Two grab lines at 350 bar have to cross from a standing shaft into a drum that turns at 30 rpm, through a stem that turns with the drum inside the shaft's 40 mm steel bore. From the stem's foot, the shaft's oil pockets, 10 mm high, lie at 30.5 and 51.5 mm and the bore ends at 68.5; two 15 mm tubes, 9 mm off the axis at front and back, enter the foot by 14.5 mm, the front one serving the lower pocket, and an 8 mm dowel 14 mm to the right of the axis, seen from the front, stands 6 mm into it. One tube can push the stem upward with 6.2 kN, the drum may sit slightly off the shaft's centre, and no passage may be tighter than a 10 mm hose.

Since the drum can run off centre, only the shaft's bore may guide the stem. It is 39.94 mm across, 0.06 less than the bore, and its hole for the dowel is 0.5 mm wide of the pin. Phosphor bronze runs well on steel, and the grooves are turned in one chucking.

Two ring channels, 11 mm wide and 4 mm deep, face the pockets. Oil reaches them both ways round, so 2 x 11 x 4 = 88 mm² is open against the hose's 78.5. Seal grooves at 20, 41 and 62 mm close them off above and below.

From each tube's socket a 10 mm bore runs up to its channel, where a 10.5 mm cross hole meets it. The longer bore passes behind the lower channel with 2 mm of wall. A 20 mm pad on the top takes the upward push on the end of the bore: 6,200 / 314 = 20 MPa on average. But each tube pushes 9 mm off the axis, so the stem tips by its play in the bore and leans on one half of the pad: 6,200 / 157 = 39 MPa once that half has worn in, and more at the edge before. The bore's wall takes the rest of the tipping. That is near the most that phosphor bronze should carry while it slides in oil, so the pad's height must be measured whenever the seals are changed.

The model, in build123d:

```python
"""Union stem."""

import math
from collections import namedtuple
from build123d import *

FRONT = 270  # angles run anticlockwise from +x
EDGE, BREAK = 1.0, 0.5  # chamfers on outer edges, and on holes and pilots
SEAL_DEPTH, SEAL_W = 3.75, 3.15  # grooves of the slipper seals
PASSAGE_D = 10
OUTLET_ANGLES = (FRONT, FRONT - 180)  # grab close; grab open
STEM_BORE = 40
STEM_PLAY = 0.06
STEM_L = 66.5
PAD_D, PAD_H = 20, 1.5  # bears the tubes' thrust on the end of the shaft's bore
STEM_SEALS, STEM_CHANNELS = (20, 41, 62), (30.5, 51.5)
CHANNEL_D, CHANNEL_W, CROSS_D, STEM_WAY_R = 32, 11, 10.5, 9
DOWEL_AT, DOWEL_D, DOWEL_L, DOWEL_PLAY = (14, 0), 8, 18, 0.5  # takes the seals' drag, and keeps the two channels from being swapped
DOWEL_IN_BASE = 12
DOWEL_ROOM = DOWEL_L - DOWEL_IN_BASE + EDGE
TUBE_D = 15
TUBE_IN_STEM = 15
Drilling = namedtuple("Drilling", "start end d")


def around(r, angle, z=0.0, side=0.0):
    """A point r out at that angle, moved anticlockwise by side."""
    return Vector(r, side, z).rotate(Axis.Z, angle)


def circle_of(r, angles, z, down=False):
    """Places on a bolt circle, on a face that looks up or down."""
    return [Location(around(r, angle, z), (180 * down, 0, 0)) for angle in angles]


def half_section(*outline):
    """Half the section of a turned piece, from (radius, height) corners; a third number rounds that corner."""
    with BuildSketch(Plane.XZ) as sketch:
        with BuildLine():
            Polyline(*[corner[:2] for corner in outline], close=True)
        make_face()
        for r, z, radius in (corner for corner in outline if len(corner) == 3):
            fillet(sketch.vertices().sort_by_distance((r, z))[0], radius)
    return sketch.sketch


def groove(r, floor, z, width, *root):
    """The corners of a groove from z upward; a further number rounds its roots."""
    return [(r, z), (floor, z, *root), (floor, z + width, *root), (r, z + width)]


def point_of(d):
    """Length of a 118 degree drill point."""
    return d / 2 / math.tan(math.radians(59))


class Bore(BasePartObject):
    """A stepped hole into the face at each location: (diameter, depth) steps, a chamfer at its mouth, and a drill point or flat floor."""

    def __init__(self, *steps, sink=BREAK, point=True, above=0.0, slope=45):
        r = steps[0][0] / 2
        outline = [(0, above), (r + sink, above)] + [(r + sink, 0)] * bool(sink and above) + [(r, -sink / math.tan(math.radians(slope)))] * bool(sink)
        for (d, depth), (next_d, _) in zip(steps, (*steps[1:], (0, 0))):
            outline += [(d / 2, -depth), (next_d / 2, -depth - point_of(d) * (point and not next_d))]
        with BuildPart() as cutter:
            revolve(half_section(*outline), Axis.Z)
        super().__init__(cutter.part, mode=Mode.SUBTRACT)


def mouth_of(way):
    """The start of a drilling, with z looking out of it."""
    return Location(Plane(way.start, z_dir=way.start - way.end))


def drill_ways(ways):
    """Oil ways, each from its start to its end."""
    for way in ways:
        with Locations(mouth_of(way)):
            Bore((way.d, (way.end - way.start).length), sink=0)


def stem_ways():
    """From each ring channel into its lengthwise bore."""
    return [Drilling(around(STEM_BORE / 2, angle, z), around(STEM_WAY_R, angle, z), CROSS_D) for angle, z in zip(OUTLET_ANGLES, STEM_CHANNELS)]


r = (STEM_BORE - STEM_PLAY) / 2
grooves = sorted([(z - SEAL_W / 2, SEAL_W, STEM_BORE / 2 - SEAL_DEPTH) for z in STEM_SEALS] + [(z - CHANNEL_W / 2, CHANNEL_W, CHANNEL_D / 2) for z in STEM_CHANNELS])
with BuildPart() as stem:
    revolve(half_section(
        (0, 0), (r - BREAK, 0), (r, BREAK), *[p for z, width, floor in grooves for p in groove(r, floor, z, width)],
        (r, STEM_L - EDGE), (r - BREAK, STEM_L), (PAD_D / 2 + PAD_H, STEM_L), (PAD_D / 2, STEM_L + PAD_H), (0, STEM_L + PAD_H)), Axis.Z)
    for angle, z in zip(OUTLET_ANGLES, STEM_CHANNELS):
        with Locations(*circle_of(STEM_WAY_R, [angle], 0, down=True)):
            Bore((TUBE_D, TUBE_IN_STEM), (PASSAGE_D, z + PASSAGE_D / 4), slope=30)
    drill_ways(stem_ways())
    with Locations(Location((*DOWEL_AT, 0), (180, 0, 0))):
        Bore((DOWEL_D + DOWEL_PLAY, DOWEL_ROOM), sink=0.2)

result = stem.part
```
